Design the sliding blade of a universal bevel protractor. Both long edges touch work, and one of them also seats on the tool.

The section is fixed by our existing tools: 16 mm wide and 2 mm thick. A groove 2.6 mm wide and 1 mm deep runs along the middle of one face. A hook enters it and pulls with 100 N towards the seat. The blade slides under cheeks 19 mm wide with 0.04 mm of play, and must stay fully under them over at least 120 mm of travel. It must also slide right out at either end. It swings through a slot 2.5 mm high.

Users press up to 5 N across the tip. The complete tool may weigh 300 g, and the rest of it takes about 230 g. It will meet oil, coolant and hard workpieces. We need 3,000 a year.

The edges rub on hard work and must stay straight, so the blade is 420 stainless, hardened and ground on all four edges. Both faces are ground too, from slightly thicker sheet, because sheet as rolled varies by more than the 0.04 mm of play under the cheeks. A laser cuts the blank, and the groove is milled before hardening. It is open at both ends, so the hook never stops the blade coming out.

I make it 184 mm long. The ends are cut at 45° and 60°, which leaves the shorter edge 184 − 16 − 9.2 = 158.8 mm. That edge goes against the seat. Less the 19 mm cheeks, it gives 139.8 mm of fully supported travel. The mass is about 39 g, within the 70 g left for it.

The blank is blackened before grinding. Grinding then leaves the black in the groove only.

CAD program (CadQuery, mm):

```python
"""Blade."""

from math import radians, tan
import cadquery as cq

STOCK_IN = 21
STOCK_OUT = 37
BLADE_L, BLADE_W, BLADE_T, BLADE_ENDS = 184, STOCK_OUT - STOCK_IN, 2, (45, 60)
GROOVE_W, GROOVE_DEPTH = 2.6, 1


def blade_outline():
    left, right = (BLADE_L / 2 - BLADE_W / tan(radians(end)) for end in BLADE_ENDS)
    return cq.Workplane("XY").polyline([
        (-left, -BLADE_W / 2), (right, -BLADE_W / 2), (BLADE_L / 2, BLADE_W / 2),
        (-BLADE_L / 2, BLADE_W / 2)]).close()


blade = (
    blade_outline().extrude(BLADE_T)
    .faces(">Z").workplane(origin=(0, 0, BLADE_T))
    .rect(BLADE_L, GROOVE_W).cutBlind(-GROOVE_DEPTH)
)

result = blade
```
